- Bind the upper edge of a hoist's cloth chain bag and join it to a steel frame.
- Frame: a rectangular ring inside this part, 151 x 114.75 outside, corner radius 4, 16 high, open by 44 in the middle of the front. Its top edge is the datum.
- Screws: M5, 8 below the datum, passing from outside through this part into the frame. Front and back have two each, 41 either side of the middle; each short side has three, one 0.4 behind its middle and 47 either side of that.
- Steel plates outside clamp it against the frame.
- Bag cloth: 1 mm thick, comes up from below on the inside and must be sewn on clear of the frame.
- Load: 6 kg of chain and bag, jolted in use; rain and sun.
- One per hoist, 5,000 a year.

The cloth should hang from a seam and not from screw holes in its own edge. A separate band of 1 mm woven webbing takes the screws and the clamping, and the bag is sewn to its lower part.

Its width adds up from the frame: 0.5 mm above it, 16 mm beside it, 0.5 mm below it, then 8 mm for the seam. That makes 25 mm. The ring is 153 x 116.75 mm outside, so with its 1 mm thickness it lies directly on the frame.

Ten holes of 5.5 mm match the frame's screws. Shared evenly, 60 N is only 6 N at each, so the clamped band has plenty in hand for jolts.

It starts as a flat strip about 527 mm long, cut and punched in one stroke of a steel-rule die, so the holes meet the frame. The corners are set hot. The ends meet in the middle of the back with a 1 mm gap, under the clamping plate.

The part in build123d (millimetres):

```python
"""Hem band. Webbing that binds the cloth's edge and is clamped to the frame.

z points up, and the frame's top edge, the datum, lies at z = -93; the back is toward +y.
"""

from build123d import *

BODY_X = 23.5
BOSS_L = 52.5
GASKET = 1
BAG_MID_X = GASKET / 2
BAG_X = BODY_X + BOSS_L + GASKET / 2
BAG_BACK = 117
BAG_TOP = -92.5
CLOTH = 1
HEM_GAP = 1
STRIP_T = 1.5
BAG_FRONT = (STRIP_T - CLOTH) / 2  # the front clamping plate, STRIP_T thick, and the band are together centred on y = 0
WEBBING = 25
STRIP_SCREWS_X, SIDE_SCREWS_Y, HEM_SCREW_Z, HEM_R = (-41, 41), (12, 59, 106), -101, 5
DOWN = (Align.CENTER, Align.CENTER, Align.MAX)
CUT = Mode.SUBTRACT
CLEARANCE = {2.5: 2.9, 4: 4.5, 5: 5.5, 6: 6.6, 8: 8.4}


def hem_outline(inset):
    with BuildSketch() as outline:
        with Locations((BAG_MID_X, (BAG_FRONT + BAG_BACK) / 2)):
            RectangleRounded(2 * (BAG_X - inset), BAG_BACK - BAG_FRONT - 2 * inset, HEM_R - inset)
    return outline.sketch


def hem_screws():
    """Each on the hem's outside, with its z outward."""
    places = [Plane((BAG_MID_X + x, y, HEM_SCREW_Z), x_dir=(1, 0, 0), z_dir=(0, way, 0)) for y, way in ((BAG_FRONT, -1), (BAG_BACK, 1)) for x in STRIP_SCREWS_X]
    places += [Plane((BAG_MID_X + way * BAG_X, y, HEM_SCREW_Z), x_dir=(0, 1, 0), z_dir=(way, 0, 0)) for way in (-1, 1) for y in SIDE_SCREWS_Y]
    return [plane.location for plane in places]


inset = 0
thick = CLOTH
top = BAG_TOP
width = WEBBING
gap = HEM_GAP
gap_y = BAG_BACK

with BuildPart() as band:
    extrude(Pos(0, 0, top) * (hem_outline(inset) - hem_outline(inset + thick)), amount=width, dir=(0, 0, -1))
    with Locations((BAG_MID_X, gap_y, top)):
        Box(gap, 2 * HEM_R, width, align=DOWN, mode=CUT)
    with Locations(*hem_screws()):
        Cylinder(CLEARANCE[5] / 2, 2 * HEM_R, mode=CUT)

result = band.part
```
